Needed: a rear bumper for a fertilizer tender, 150 a year. It protects the drives and hoses ahead of it from yard knocks, and it carries the foot of the access ladder.

Work from the middle of its front face, where it meets the body.
- Two upright plates on the body hold it with M12 bolts, 575 and 715 to each side, at mid-height.
- On the driver's side the ladder's bracket sits on a level face 50 above that bolt row. Its M10 bolts are 880 and 1,050 from the middle and 28 behind the front face. Their nuts sit underneath and must be reachable.

A climber puts 1.2 kN on the bracket. The vehicle may be 2,590 wide on the road. The bumper holds no fertilizer but gets spray and dust. It will be bent sooner or later, so a replacement should be cheap.

A channel gives every face the brief asks for. Its upright back bolts to the body's plates, its top flange is the level seat for the ladder, and its open side faces rearward so that a hand can reach the nuts.

I fold it from 4 mm sheet, 100 high and 50 deep. The climber stands 250 beyond the outer bolt, so 1.2 kN makes 0.3 kNm. Upright, the section's modulus is about 23,000 mm³, which gives 13 MPa. The open channel also twists: its shear centre lies 16 ahead of the front face and the ladder's bolts 28 behind it, so 1.2 kN on a lever of 44 makes 53 Nm. With a torsion constant of about 4,000 mm⁴ that is some 53 MPa of shear. Together they come to about 93 MPa, against a yield of 235 for mild steel, so 4 mm is enough.

The length is 2,170, well inside the road width and long enough to hold the outer ladder bolt at 1,050.

The material is painted mild steel. It never touches the load, and it is the piece most likely to be replaced, so stainless would be wasted here. The bolt holes are 13 for M12 and 11 for M10. There are two further 13 mm holes on each side, at 900 and 1,045. All are laser-cut before folding.

The model, in FreeCAD:

```python
"""Bumper."""

import FreeCAD as App
import Part
from FreeCAD import Vector

CHANNEL_W = 50
CHANNEL_T = 4
BUMPER_H = 100
BUMPER_HALF = 1085
BUMPER_BOLT_Y, BUMPER_HOLE_Y = (575, 715), (900, 1045)
LADDER_FOOT = (8036, -965, 20)


def bend_radius(t):
    return t * (1 if t < 3 else 1.25 if t < 6 else 1.5)


def rounded_box(length, wide, high, y, radius):
    """Along x from y toward +y, its two long edges at y rounded."""
    box = Part.makeBox(length, wide, high, Vector(-length / 2, y, -high / 2))
    edges = [
        e for e in box.Edges
        if abs(e.CenterOfMass.x) < 1e-4 and abs(e.CenterOfMass.y - y) < 1e-4
    ]
    return box.makeFillet(radius, edges)


def channel(length, high, wide=CHANNEL_W, t=CHANNEL_T):
    """Along x, its back on y = 0 and its flanges toward +y."""
    inside = rounded_box(length, wide, high - 2 * t, t, bend_radius(t))
    return rounded_box(length, wide, high, 0, bend_radius(t) + t).cut(inside)


STEP_BOLT_Y = [LADDER_FOOT[1] + s * 85 for s in (-1, 1)]

holes = [(s * y, 0) for s in (-1, 1) for y in BUMPER_BOLT_Y + BUMPER_HOLE_Y]

drills = [
    Part.makeCylinder(13 / 2, CHANNEL_W, Vector(x, 0, z), Vector(0, 1, 0))
    for x, z in holes
]
drills += [
    Part.makeCylinder(11 / 2, 10, Vector(-y, 28, BUMPER_H / 2), Vector(0, 0, -1))
    for y in STEP_BOLT_Y
]

result = channel(2 * BUMPER_HALF, BUMPER_H).cut(drills)
Part.show(result)
```
